Please design the seal between a robot's base and the steel hatch under it.

All sizes are from the base's upright axis. The hatch sits in a recess 244 mm across and 6 deep, round an opening of 210. The hatch itself is a flat disc, 242 across and 2 thick. Six M5 screws on a 228 mm circle, the first 30° from the forward line, pull it up; their heads are 2.75 high and must stay inside the recess.

The seal meets condensate, floor dirt and perhaps a little gear grease. Both faces are flat, one machined and one powder-coated. It is squeezed once and disturbed only at service. Yearly need: 300.

Recess, hatch and screw heads leave 6 − 2 − 2.75 = 1.25 mm for the fitted seal. A 1 mm sheet squeezed to 0.85 fits, and the 15% squeeze takes up small unevenness in the two faces.

NBR is the plain choice where grease and water meet.

The ring runs from 210 to 242 mm, so it fills the whole overlap of hatch and base and doesn't hang into the opening. The band is 16 mm wide. Its six holes are 5.5 mm and leave 4.25 mm of rubber outside them and 6.25 inside, so the seal is unbroken on the side toward the cables. The screws' threads run right through the base's 8 mm rim to that side, so the screws go in with medium threadlocker, fresh at each service, which closes this way too.

A moulded ring would need a tool. A flat one is laser-cut from sheet.

CAD program (build123d, mm):

```python
"""Hatch gasket."""

import math
from collections import namedtuple
from build123d import *

X, Y, Z = Vector(1, 0, 0), Vector(0, 1, 0), Vector(0, 0, 1)
FLOOR = Location()
GASKET, GASKET_FITTED = 1, 0.85
Thread = namedtuple("Thread", "pitch clear head key counterbore")
METRIC = {3: Thread(0.5, 3.4, 5.5, 2.5, 6), 4: Thread(0.7, 4.5, 7, 3, 8), 5: Thread(0.8, 5.5, 8.5, 4, 9.5), 6: Thread(1, 6.6, 10, 5, 11),
          8: Thread(1.25, 9, 13, 6, 14), 10: Thread(1.5, 11, 16, 8, 17), 12: Thread(1.75, 13.5, 18, 10, 20)}
Ring = namedtuple("Ring", "bore outside width")
WASHERS = {5: Ring(5.3, 10, 0.6), 8: Ring(8.4, 16, 1.6), 10: Ring(10.5, 20, 2)}  # captive on their screws
HATCH_D, HATCH_SEAT_D, HATCH_DEPTH, HATCH_SHEET = 210, 244, 6, 2
WEEP_D = 5


def frame(at, way, x=None):
    """A place whose z points along way."""
    return Location(Plane(Vector(at), x_dir=x or (Y if abs(way.X) > 0.99 else X - way * way.X), z_dir=way))


def point(place, *at):
    return (place * Pos(*at)).position


def polar(r, angle):
    return r * math.cos(math.radians(angle)), r * math.sin(math.radians(angle))


def circle_of(count, d, start=0.0):
    return [polar(d / 2, start + k * 360 / count) for k in range(count)]


def joined(arcs):
    """The face inside arcs (start, middle, end) that straight lines join; a sharp corner has no middle."""
    edges = []
    for (start, middle, end), after in zip(arcs, arcs[1:] + arcs[:1]):
        if middle is not None:
            edges.append(Edge.make_three_point_arc(start, middle, end))
        if (after[0] - end).length > 1e-6:
            edges.append(Edge.make_line(end, after[0]))
    face = Face(Wire(edges))
    return face if face.normal_at().Z > 0 else joined([arc[::-1] for arc in arcs[::-1]])


def outline(corners):
    """A polygon of corners (u, v) or (u, v, radius)."""
    arcs = []
    for before, corner, after in zip(corners[-1:] + corners[:-1], corners, corners[1:] + corners[:1]):
        at, r = Vector(*corner[:2]), corner[2] if len(corner) > 2 else 0
        a, b = (Vector(*before[:2]) - at).normalized(), (Vector(*after[:2]) - at).normalized()
        half = math.radians(a.get_angle(b)) / 2
        arcs.append((at + a * r / math.tan(half), at + (a + b).normalized() * (r / math.sin(half) - r), at + b * r / math.tan(half)) if r else (at, None, at))
    return joined(arcs)


def disc(r, u=0, v=0):
    return Face(Wire.make_circle(r, Plane((u, v, 0))))


def spun(profile, place=FLOOR):
    """A profile of (radius, z) or (radius, z, corner radius), revolved about the z of a place."""
    return Solid.revolve(Plane.XZ * outline(profile), 360, Axis.Z).moved(place)


class Bolts(namedtuple("Bolts", "place points m length grip sunk head through washer", defaults=(0, "ISO4762", 0, False))):
    """A set of screws. The place lies where the threads begin, its z toward the heads. grip: what they clamp;
    sunk: depth of their counterbores; through: the wall that the threads pass, if they aren't blind; washer: a captive one counts to the grip."""

    def moved(self, place):
        return self._replace(place=place * self.place)

    def places(self, z=0):
        return [self.place * Pos(u, v, z) for u, v in self.points]

    def tap_depth(self):
        return self.through or math.ceil(self.length - self.grip + 1.5 * METRIC[self.m].pitch)

    def drill_depth(self):
        return self.tap_depth() + 2 * METRIC[self.m].pitch

    def tapped(self):
        r, core, tap, drill = self.m / 2, (self.m - METRIC[self.m].pitch) / 2, self.tap_depth(), self.drill_depth()
        end = [(r, -tap - 1), (0, -tap - 1)] if self.through else [(r, -tap), (core, -tap), (core, -drill), (0, -drill - core * math.tan(math.radians(20)))]
        return [spun([(0, 0.2), (r, 0.2), *end], place) for place in self.places()]

    def seat(self):
        """The diameter of the counterbores, and the height of their floors."""
        return (WASHERS[self.m].outside + 1, self.grip - WASHERS[self.m].width) if self.washer else (METRIC[self.m].counterbore, self.grip)

    def clear(self, under=1):
        r, (wide, floor), top = METRIC[self.m].clear / 2, self.seat(), self.grip + self.sunk + 0.5
        if self.head == "ISO10642":
            mouth = [(r, self.grip - 1.12 * self.m + r), (1.12 * self.m + 0.5, top)]
        else:
            mouth = [(r, floor), (wide / 2, floor), (wide / 2, top)] if self.sunk else [(r, top)]
        return [spun([(0, -under), (r, -under), *mouth, (0, top)], place) for place in self.places()]

    def threads(self):
        return [thread(self.m, place.position, point(place, 0, 0, -self.tap_depth())) for place in self.places()]


def thread(m, start, end, male=False, pitch=None):
    return {"male": male, "d": m, "pitch": pitch or METRIC[m].pitch, "from": list(start), "to": list(end)}


BUTTON = "ISO7380"
HATCH_BOLTS = Bolts(frame((0, 0, HATCH_DEPTH), -Z), circle_of(6, 228, 30), 5, 10, HATCH_SHEET + GASKET_FITTED, head=BUTTON, through=8)


def pierced(face, *holes):
    """An outline less other outlines and the clearance holes of sets of screws."""
    for hole in holes:
        face -= [disc(METRIC[hole.m].clear / 2, *at) for at in hole.points] if isinstance(hole, Bolts) else hole
    return face.face()


def hatch_face():
    return pierced(disc(HATCH_SEAT_D / 2 - 1), HATCH_BOLTS, disc(WEEP_D / 2))


def hatch_gasket_face():
    return pierced(hatch_face(), disc(HATCH_D / 2))


face = hatch_gasket_face()
sheet = GASKET
cuts = ()
plane = Plane.XY

with BuildPart() as piece:
    extrude(plane * face, amount=sheet, dir=plane.z_dir)
    if cuts:
        add(list(cuts), mode=Mode.SUBTRACT)

result = piece.part
```
